- Right half of the cover over a medical device's mains supply, electronics and boom drive.
- Datum: column axis at the frame's underside; x rearward, z up, distances sideways from the centre plane.
- Steel frame inside: x −135 to 250, z 0 to 192, outer face at 51. M4 nuts at (x, z) −108, 73; 78, 21; 218, 133.
- Handle spacers, diameter 18, at (127, 152) and (166, 38). The handle's feet sit at 64.5, and pulls go to the frame.
- Mains inlet body 47 × 27 at (−28, 44).
- Half of each opening: column 130 × 90 from below; 42 mm square boom forward, falling 10°, its axis at (−165, 117); cable chain with leads above it, 46 wide; screen post 20 wide through the roof, x 207 to 225, with the screen's 5 mm lead ahead of it.
- Cooling air enters below, x 130 to 200.
- A rubber strip, 20 × 2, is glued under this half's roof from x −110 to 170 and closes the seam to the left half.
- Drips must run off; flame-retardant; wiped daily.
- 120 a year.

At 120 a year a cover this size doesn't earn a mould, so I vacuum-form flame-retardant ABS over one tool and rout the openings. The formed skin has about 1.8 times the area of its outline, so a 3 mm sheet would thin to 1.7 mm on average. I start from 5 mm, blown up first so that it thins evenly, and end near the 3 mm drawn.

Forming sets the shape: 3° of draft, an open rim, and a 14 mm outside radius round the face. The shell is 457 mm long and 252 mm high, and its roof slopes 12° so that drips run off. One opening for the post and the screen's lead would leave a gap ahead of the post, 20 mm long and, over both halves, 22 mm wide, right above the electronics. Rubber alone under such a gap would lie 3 mm below the skin and hold the drips. So the post's notch leaves only 1 mm round it, the lead has a hole of its own, 8 × 8 mm over both halves at x 199, and the roof closes the rest. I ask the left half's designer for the same two notches.

Under what stays open, each half needs 2 mm rubber glued on; I ask the left half's designer for that too. It laps the edges by 8 mm, bends down the rear wall behind the post and reaches forward to the seam's strip at x 170. It is cut to touch the post, notched for the lead, and stands 0.5 mm past the centre plane, so that the two halves' pieces press together. Like the strip, it is a piece of its own, so the model shows the skin alone.

Three recesses, 10 mm deep, take the screws. Their backs meet the frame at 51 mm, so tightening doesn't bend the face, and the heads lie below the surface. The handle spacers pass through 20 mm holes without touching, which keeps pulls out of the plastic.

Column, boom, chain, post and lead pass through notches in the rim, so the half comes off sideways with all five in place. Three 9 mm slots underneath let air in. The rim stops 0.25 mm short of the centre plane, which leaves an even seam.

The model, in CadQuery:

```python
"""Housing shell right."""

from math import atan2, cos, degrees, hypot, radians, sin, tan
import cadquery as cq

SIDES = (-1, 1)  # the patient's right and left


def polar(radius, angle, about=(0, 0)):
    return about[0] + radius * cos(radians(angle)), about[1] + radius * sin(radians(angle))


INNER = (65, 45, 182, 922)
TOP_T = 8
DECK = INNER[3] + TOP_T
HOUSING = [(-192, 145, 15), (-183, 90, 40), (-85, -19, 30), (269, -19, 15), (232, 236, 15)]
HOUSING_HALF, SHELL_T, SHELL_EDGE, DRAFT, SEAM = 64, 3, 14, 3, 0.5
RECESS_DEPTH = 10
RECESS_MOUTH = 22
RECESS_FLOOR = 14
COVER_HOLE = 5
HANDLE_HOLE = 20
HOUSING_SCREWS = [(-108, 73), (78, 21), (218, 133)]
HANDLE_MID = (146, 95)
HANDLE_SPAN = 120
HANDLE_LEAN = 19
HANDLE_BOLTS = [polar(s * HANDLE_SPAN / 2, 90 + HANDLE_LEAN, HANDLE_MID) for s in SIDES]
INLET_AT = (-28, 44)
INLET_CUT = (47, 27)
VENTS, VENT_PITCH = (135, 3), 30  # the first and how many
HINGE_AT = (233, 254)
POST_HALF = 10
MOUTH, BOOM_SLOPE = (-401, 1005), 10
BOOM = 42
CHAIN_SEAT = (262, 284)


def figure(*corners):
    """A polygon; a corner's third number rounds it."""
    points = [c[:2] for c in corners]
    sketch = cq.Sketch().polygon(points + points[:1])
    for x, y, size in (c for c in corners if len(c) > 2):
        sketch = sketch.reset().vertices(cq.selectors.NearestToPointSelector((x, y, 0))).fillet(size)
    return sketch.reset()


def inset(corners, d):
    """The corners of an anticlockwise polygon, d further in."""
    out = []
    for k, (x, y, size) in enumerate(corners):
        before, after = corners[k - 1], corners[(k + 1) % len(corners)]
        u = cq.Vector(x - before[0], y - before[1], 0).normalized()
        v = cq.Vector(after[0] - x, after[1] - y, 0).normalized()
        shift = (v - u) * (d / u.cross(v).z)
        out.append((x + shift.x, y + shift.y, size - d))
    return out


def from_boom(x, z, origin=(0, DECK)):
    """A point of the boom's side view, measured from another origin."""
    px, pz = polar(hypot(x, z), degrees(atan2(z, x)) + BOOM_SLOPE, MOUTH)
    return px - origin[0], pz - origin[1]


def shell_body(corners, half, screws, wall=0, past=0):
    """One half of a cover as a solid, wall inside its skin, and past beyond its rim."""
    lean, height = tan(radians(DRAFT)), half - wall + past
    mouth, floor = RECESS_MOUTH / 2 + wall * 0.7, RECESS_FLOOR / 2 + wall * 0.7
    rim = wall - past * lean
    body = (
        cq.Workplane("XZ", origin=(0, past, 0))
        .placeSketch(
            figure(*inset(corners, rim)),
            figure(*inset(corners, rim + height * lean)).moved(cq.Location((0, 0, height))),
        )
        .loft()
        .faces("<Y")
        .edges()
        .fillet(SHELL_EDGE - wall)
    )
    recess = (
        cq.Workplane("XY")
        .placeSketch(figure((0, -1), (mouth + 6, -1), (mouth + 6, 0), (mouth, 0, 4.5 - wall), (floor, RECESS_DEPTH, 1.5 + wall), (0, RECESS_DEPTH)))
        .revolve(360, (0, 0, 0), (0, 1, 0))
    )
    for x, z in screws:
        body = body.cut(recess.translate((x, wall - half, z)))
    return body


def drill(points, half, d, depth):
    """Pins going inwards from the outer face."""
    return cq.Workplane("XZ", origin=(0, -half, 0)).pushPoints(points).circle(d / 2).extrude(-depth)


def shell(corners, half, screws):
    beyond_seam = cq.Workplane("XZ", origin=(0, -SEAM / 2, 0)).rect(1000, 1000).extrude(-SEAM)
    return (
        shell_body(corners, half, screws)
        .cut(shell_body(corners, half, screws, SHELL_T, 1))
        .cut(beyond_seam)
        .cut(drill(screws, half, COVER_HOLE, RECESS_DEPTH + SHELL_T + 1))
    )


def vents():
    return [VENTS[0] + k * VENT_PITCH for k in range(VENTS[1])]


def housing_notches():
    """Openings in the rim, as two ends, width and depth: column, boom, cable chain, screen post, the screen's lead, and three vents."""
    boom = [from_boom(x, 0) for x in (205, 240)]
    chain = [from_boom(x, 36) for x in (CHAIN_SEAT[0] - 26, CHAIN_SEAT[1] + 1)]
    return [((-INNER[0] - 2, -17), (INNER[0] + 2, -17), 24, INNER[1] + 2), (*boom, BOOM + 3, BOOM / 2 + 1.5), (*chain, 22, 27),
            ((HINGE_AT[0] - 27, 226), (HINGE_AT[0] - 7, 226), 20, POST_HALF + 1), ((HINGE_AT[0] - 38, 226), (HINGE_AT[0] - 30, 226), 20, 4),  # the roof closes the rest
            *[((x - 4.5, -17), (x + 4.5, -17), 18, 35) for x in vents()]]


def band(a, b, w):
    length = hypot(b[0] - a[0], b[1] - a[1])
    nx, ny = (b[1] - a[1]) / length * w / 2, (a[0] - b[0]) / length * w / 2
    return [(p[0] + s * nx, p[1] + s * ny) for p, s in ((a, 1), (b, 1), (b, -1), (a, -1))]


def inlet_opening():
    return (
        cq.Workplane("XZ", origin=(0, -HOUSING_HALF, 0))
        .center(*INLET_AT)
        .rect(INLET_CUT[0] + 0.4, INLET_CUT[1] + 0.4)
        .extrude(-SHELL_T)
        .edges("|Y")
        .fillet(3)
    )


def housing_shell():
    part = shell(HOUSING, HOUSING_HALF, HOUSING_SCREWS)
    for a, b, w, depth in housing_notches():
        part = part.cut(cq.Workplane("XZ", origin=(0, 1, 0)).polyline(band(a, b, w)).close().extrude(depth + 1))
    return part.cut(drill(HANDLE_BOLTS, HOUSING_HALF, HANDLE_HOLE, SHELL_T)).cut(inlet_opening())


result = housing_shell()
```
